Fitters press a channel nut in by thumb, and this spring then holds it up against the channel's lips until it is bolted. It works between the nut's back and the channel's floor, 24.8 mm apart when seated (at least 5 N) and 22.8 mm while the nut is turned (at most 15 N). It enters through a 22.2 mm mouth, and an M10 bolt passes up its axis.

The nut holds it by a straight notch passing 8.95 mm from the bolt axis. From that nearest point the notch runs off anticlockwise, seen from the spring; its floor slopes down from the nut's back at 1.2 mm to 1.6 mm deep at 6.2 mm, and leaves the nut's side at 12.4 mm. It is 2 mm wide at the top and 0.8 mm at the floor. Once the wire lies in it, the notch's walls are staked over the wire at 8.4 mm. Use is indoors, and 1,000,000 a year are needed.

A cylindrical coil leaves the middle open: at 19 mm outside it passes the mouth, and its 16.8 mm bore clears the bolt by 3.4 mm all round. I choose 1.1 mm hard-drawn spring wire with about 3.5 open turns, which gives 0.75 N/mm. From a free height of 36.6 mm that is 8.8 N seated and 10.3 N while turning. Pressed solid, it sees about 22 N and 750 MPa, under half the wire's tensile strength, so a heavy thumb does not spoil it.

Both ends have a nearly closed turn, one to stand on the floor and one to rest on the nut. The coil is left-handed, so the turn on the nut runs out into a tail that drops 1.6 mm down a ramp to a foot in the notch. The tail stops at 11.8 mm, inside the nut's side. A wire former makes it in one piece from zinc-coated wire, with 4 mm bends in the tail.

The part in CadQuery (millimetres):

```python
"""Spring, drawn with the nut's back below it at z = 0 and the channel's floor above."""

import cadquery as cq

wire_d, coil_d = 1.1, 19
coil_r, coil_z = (coil_d - wire_d) / 2, wire_d / 2
winding = [(390, 1.4), (30, 5), (1160, 9.7), (60, 5), (410, 1.3)]  # degrees, pitch
tail_l, ramp_foot, ramp_head, tail_bend_r = 11.8, 6.5, 1.5, 4  # measured along the tail from the coil
notch_depth = 1.6
tail_z = wire_d / 2 - notch_depth

tail = [(-coil_r, -along, z) for along, z in ((tail_l, tail_z), (ramp_foot, tail_z), (ramp_head, coil_z), (0, coil_z))]

# Tail: a foot in the notch, and a ramp up to the coil
tail_path = cq.Wire.makePolygon([cq.Vector(*p) for p in tail]).fillet(tail_bend_r)
spring = cq.Workplane("ZX", origin=tail[0]).circle(wire_d / 2).sweep(tail_path)

# Coil
angle, z = 180, coil_z
for degrees, pitch in winding:
    rise = pitch * degrees / 360
    helix = cq.Wire.makeHelix(pitch, rise, coil_r, center=cq.Vector(0, 0, z), lefthand=True)
    turns = (
        cq.Workplane("XZ", origin=(coil_r, 0, z))
        .circle(wire_d / 2)
        .sweep(helix, isFrenet=True)
        .rotate((0, 0, 0), (0, 0, 1), angle)
    )
    spring = spring.union(turns)
    angle, z = angle - degrees, z + rise

result = spring
```
